The forearm of a rover's arm is a carbon tube, 38 mm outside and 34 inside, and this part ties its end to the wrist. Datum is the wrist's centre, on the tube's axis, with heights up the forearm. The wrist hangs on a flat plate whose inner face lies 65 mm to one side of that axis, with holes for M5 screws at height 59, 14 mm to either side. A cable conduit of 14 mm runs parallel to the tube, 30 mm from it and square to the plate's direction: on the right, if one looks down the forearm to the wrist with the plate upward. Its mouth must stay open at height 62. The hand swings within 46 mm of the centre. A 5 kg load hangs 115 mm beyond the centre, which makes 10 Nm of bending here and 6.3 Nm of twist. It works outdoors; one a year.

The part has to begin just clear of the hand, so it spans heights 47 to 71. I mill it from one block of 6061-T6, because tube bore, conduit bore and plate face must lie true to each other.

The tube is bonded into a bore of 38.1 mm, 22 mm deep, and stops on a 2 mm lip. The bond covers π × 38 × 22 = 2,600 mm². The twist shears it with 0.13 MPa and the bending with about 0.4, which asks little of an epoxy. The wall round the tube is about 5 mm, and nowhere less than 2.9.

The block reaches out to a flat face at 65 mm with two M5 threads. Bending pries the plate over the block's edge, 12 mm from the screws: 10 / 0.012 is about 0.8 kN, shared by two. A 26 mm hole between tube and face takes out 34 g.

On the conduit's side the block is cut away below height 62, so the cables leave the mouth freely.

CAD program (CadQuery, mm):

```python
"""Wrist socket. Bonded onto the forearm's end; reaches out to the wrist plate."""

import math
import cadquery as cq

PITCH = {5: 0.8}
BOND = 0.1
FORE_TUBE = (38, 34)
CONDUIT = (14, 12)
CONDUIT_X = 30
SOCKET_Z, SOCKET_R, SOCKET_SCREWS = (47, 71), 24, (-14, 14)  # from the wrist centre
SOCKET_DEPTH, SOCKET_POCKET, SOCKET_STEP, CONDUIT_Z = 22, (26, 35), 22, 62
PITCH_FACE = 36
WRIST_LENGTH, WRIST_FLANGE = 25, 4
CENTRE = [(0, 0)]


def lobes(plane, *circles):
    """The outline that a band takes anticlockwise round circles (x, y, r)."""
    def normal(a, b):
        return math.degrees(math.atan2(b[1] - a[1], b[0] - a[0]) - math.acos((a[2] - b[2]) / math.dist(a[:2], b[:2])))

    def on(circle, angle):
        x, y, r = circle
        return x + r * math.cos(math.radians(angle)), y + r * math.sin(math.radians(angle))

    outline = plane.moveTo(*on(circles[0], normal(circles[-1], circles[0])))
    for before, here, after in zip(circles[-1:] + circles, circles, circles[1:] + circles[:1]):
        come, go = normal(before, here), normal(here, after)
        sweep_angle = (go - come) % 360
        outline = outline.threePointArc(on(here, come + sweep_angle / 2), on(here, go))
        if after is not circles[0]:
            outline = outline.lineTo(*on(after, go))
    return outline.close()


(low, high), reach = SOCKET_Z, PITCH_FACE + WRIST_LENGTH + WRIST_FLANGE

part = lobes(
    cq.Workplane("XY", origin=(0, 0, low)),
    (0, 0, SOCKET_R), (CONDUIT_X, 0, 10), (SOCKET_R - 3, reach - 3, 3), (3 - SOCKET_R, reach - 3, 3),
).extrude(high - low)

part = (
    part.copyWorkplane(cq.Workplane("XY", origin=(0, 0, high)))
    .pushPoints(CENTRE).cboreHole(FORE_TUBE[1], FORE_TUBE[0] + BOND, SOCKET_DEPTH)
    .pushPoints([(0, SOCKET_POCKET[1])]).hole(SOCKET_POCKET[0])
    .pushPoints([(CONDUIT_X, 0)]).hole(CONDUIT[0] + BOND)
)

step = (
    cq.Workplane("XY", origin=(SOCKET_STEP, 0, low))
    .box(2 * CONDUIT_X - SOCKET_STEP, 2 * reach, CONDUIT_Z - low, centered=(False, True, False))
)
part = part.cut(step)

# Blind threads, drilled three pitches deeper
end = cq.Workplane("XZ", origin=(0, reach, (low + high) / 2)).pushPoints([(x, 0) for x in SOCKET_SCREWS])
part = part.cut(end.circle(5 / 2).extrude(12, combine=False))
part = part.cut(end.circle((5 - PITCH[5]) / 2).extrude(12 + 3 * PITCH[5], combine=False)) if False else part.cut(
    cq.Workplane("XZ", origin=(0, reach, (low + high) / 2))
    .pushPoints([(x, 0) for x in SOCKET_SCREWS])
    .circle((5 - PITCH[5]) / 2)
    .extrude(12 + 3 * PITCH[5])
)

result = part
```
